Cap the left wheel well of a floor robot, and pass the wheel's load, 116 N at worst, into the body. From the floor under the robot's centre (x forward, y left, z up, mm): the well's walls end at z 35, enclosing x -39 to 73, y 101.5 to 143, but only to y 138 ahead of x 49.5. Screw bosses stand at x -45.5 and 79, y 117, z 35. The tyre, centred at x 0, reaches z 70. Its arm pivots at x 57, z 35, on a 28.3 sleeve in the inner wall and an 8 stub in the outer. Its tail (x -30 to -21, y 122 to 135) must stop at z 36.5. A spring runs at y 134, z 64 from a post at x -42 to the arm's lug at x 52. A housing from x -32 to 42 rises to z 52.2 at y 101.5. A 5.8 thick switch sits at x 54, y 125, under a tray at z 63. The deck's underside is at 79.8. Yearly: 50,000.

The wheel pushes this cap upward, so I treat it as a bracket first and a cover second. It is an ABS box, open below, with 2 mm roofs. The rear part rises to 74 mm and clears the tyre by 2 mm. The front drops to 54 mm, and the switch sits there on two pegs, below the tray.

The walls carry the upper halves of both pivot bearings. A rib comes down from the roof to stop the arm's tail. It takes 116 x 57 / 85 = 78 N on about 4 x 2.2 mm at its drafted tip, some 9 MPa.

Two screw ears, each between gussets that rise some 15 mm up the wall, hold the cap down. Two props on the roof end 0.1 mm under the deck, so that a push from above goes straight to the wheel and not through the screws. The bare roof would leave 5.8 mm to the deck and the push on the screws. The cut that trims the cap to the body's round outline reaches up to z 79.8, as one that ended at the roof, z 74, would take the props off.

Slots let the spring, its lug and the arm's switch finger pass. All of them open up or down, so the tool needs no slide.

CAD program (CadQuery, mm):

```python
"""Left wheel hood."""

import math
import cadquery as cq

WALL = 2.2  # the well's walls and the deck
THIN = 2  # roofs and ears
DRAFT = 0.6
FAR = 250  # beyond the robot
SIDES = (1, -1)  # left, right
CLEAR = 3.3
DECK = 82
CEILING = DECK - WALL
BELLY = 13
BOWL_R = 158
STEP_X = -29.5
BAY_CORNER_X = 39.7
BAY_ROOF = 50
FIRST = (0.5, 12, 44)  # module, teeth of the pinion, teeth of the wheel
SECOND = (0.6, 13, 50)
LAST_MODULE, LAST_PINION = 0.8, 12
WHEEL_TEETH = 48
CASE_DEPTH = 13.2
MOTOR_END_R = 14.5
WHEEL_R = 35
ARM_Y = 122.2
TRUNNION_D = 8
WELL = (-38.8, 72.8, 101.5, 143)  # rear, front, inner, outer
WELL_STEP_X, WELL_STEP_Y, HOOD_TOP, HOOD_STEP_X, HOOD_NOSE = 49.5, 137.9, 74, 46, 54
HOOD_SCREWS, HOOD_EAR_W, HOOD_GUSSET_H, HOOD_PROPS = [(-45.5, 117), (79, 117)], 9.6, 14, (-32, 38)
SPRING_POST_X = -42
SPRING_Y = 133.9
SPRING_Z = 64
LUG_FACE = 53
TAIL_TOP = 1.5
DROP_SWITCH = (54, 124.8)


def lean(height):
    """How far the draft moves a wall over this height."""
    return height * math.tan(math.radians(DRAFT))


def block(x0, x1, y0, y1, z0, z1):
    """Extrudes a rectangle from z0 to z1; it narrows on the way by the draft."""
    return (
        cq.Workplane(origin=((x0 + x1) / 2, (y0 + y1) / 2, z0))
        .rect(abs(x1 - x0), abs(y1 - y0))
        .extrude(z1 - z0, taper=DRAFT)
    )


def spacing(module, a, b):
    return module * (a + b) / 2


ARM_L = spacing(LAST_MODULE, LAST_PINION, WHEEL_TEETH) + spacing(*SECOND) + spacing(*FIRST)
SWITCH_PITCH = 6.5
SWITCH_T = 5.8


def well(grow, top):
    """The whole well, grown all round, from the wheel's axis up to the top."""
    x0, x1, y0, y1 = WELL[0] - grow, WELL[1] + grow, WELL[2] - grow, WELL[3] + grow
    step_x, step_y = WELL_STEP_X + grow, WELL_STEP_Y + grow
    corners = [(x0, y0), (x1, y0), (x1, step_y), (step_x, step_y), (step_x, y1), (x0, y1), (x0, y0)]
    outline = cq.Sketch().polygon(corners).vertices().fillet(1 + grow / 2)
    return cq.Workplane(origin=(0, 0, WHEEL_R)).placeSketch(outline).extrude(top - WHEEL_R, taper=DRAFT)


def well_rear(grow, front, top):
    """The well's high rear part, which ends square at the front."""
    x0, y0, y1 = WELL[0] - grow, WELL[2] - grow, WELL[3] + grow
    corners = [(x0, y0), (front, y0), (front, y1), (x0, y1), (x0, y0)]
    outline = cq.Sketch().polygon(corners).vertices("<X").fillet(1 + grow / 2)
    return cq.Workplane(origin=(0, 0, WHEEL_R)).placeSketch(outline).extrude(top - WHEEL_R, taper=DRAFT)


x0, x1, y0, _ = WELL
outer, inner = WALL - lean(WHEEL_R - BELLY), lean(WHEEL_R - BELLY)

hood = well(outer, HOOD_NOSE).union(well_rear(outer, HOOD_STEP_X, HOOD_TOP))

for x, y in HOOD_SCREWS:  # ears between two gussets
    wall, tip = x - math.copysign(5.6, x), x + math.copysign(3.4, x)
    side = (
        cq.Workplane("XZ")
        .polyline([(wall, WHEEL_R), (tip, WHEEL_R), (tip, WHEEL_R + THIN + 1), (wall, WHEEL_R + THIN + HOOD_GUSSET_H)])
        .close()
        .extrude(-FAR)
    )
    ear = block(wall, tip, y - HOOD_EAR_W / 2, y + HOOD_EAR_W / 2, WHEEL_R, HOOD_NOSE).intersect(side)
    hood = hood.union(ear).cut(
        block(wall + math.copysign(1.2, x), tip + math.copysign(1, x), y - 3.3, y + 3.3, HOOD_NOSE, WHEEL_R + THIN)
    )

for x in HOOD_PROPS:  # a load on the deck goes through these props straight to the wheel
    hood = hood.union(block(x - 6, x + 6, ARM_Y + 2.1, ARM_Y + 3.9, HOOD_TOP, CEILING - 0.1))

hood = hood.cut(well(inner, HOOD_NOSE - THIN))
hood = hood.cut(well_rear(inner, HOOD_STEP_X - THIN, HOOD_TOP - THIN))

# the arm's upper stop
hood = hood.union(block(x0 - 1, -25.5, ARM_Y + 1.5, ARM_Y + 4.5, HOOD_TOP - 1, WHEEL_R + TAIL_TOP))

switch_pins = (
    cq.Workplane(origin=(0, 0, HOOD_NOSE))
    .pushPoints([(DROP_SWITCH[0], DROP_SWITCH[1] + k * SWITCH_PITCH / 2) for k in SIDES])
    .circle(1.9 / 2)
    .extrude(SWITCH_T - 0.5)
)
hood = hood.union(switch_pins)

# up to the deck, so that the props stay
hood = hood.intersect(cq.Workplane(origin=(0, 0, WHEEL_R)).circle(BOWL_R).extrude(CEILING - WHEEL_R))

# The wheel arm's two bearings, half in the chassis and half in the hood.
hood = hood.cut(
    cq.Workplane("XZ", origin=(ARM_L, WELL[2] - 3, WHEEL_R)).circle(MOTOR_END_R - 0.05).extrude(-4)
)
hood = hood.cut(
    cq.Workplane("XZ", origin=(ARM_L, WELL_STEP_Y - 1, WHEEL_R)).circle((TRUNNION_D + 0.3) / 2).extrude(-5)
)

# sits over the roller bay's wall
hood = hood.cut(
    block(STEP_X - WALL - 0.8, BAY_CORNER_X + WALL + 2.6, y0 - 5, y0 + 3, WHEEL_R, BAY_ROOF + WALL + 0.3)
)
# over the spring's post
hood = hood.cut(
    block(SPRING_POST_X - 5, x0 + 2, SPRING_Y - 4.4, SPRING_Y + 4.4, WHEEL_R, SPRING_Z + 4.5)
)
# the spring's lug swings here
hood = hood.cut(
    block(HOOD_STEP_X - 6, LUG_FACE + 0.9, SPRING_Y - 4.7, SPRING_Y + 3.6, HOOD_TOP, HOOD_NOSE - THIN - 0.5)
)
# and the finger for the switch here
hood = hood.cut(
    block(DROP_SWITCH[0] + 5.4, x1 + 0.6, ARM_Y + 4, ARM_Y + CASE_DEPTH + 0.8, HOOD_NOSE, HOOD_NOSE - THIN - 0.5)
)

hood = hood.cut(
    cq.Workplane(origin=(0, 0, WHEEL_R)).pushPoints(HOOD_SCREWS).circle(CLEAR / 2).extrude(THIN)
)

result = hood
```
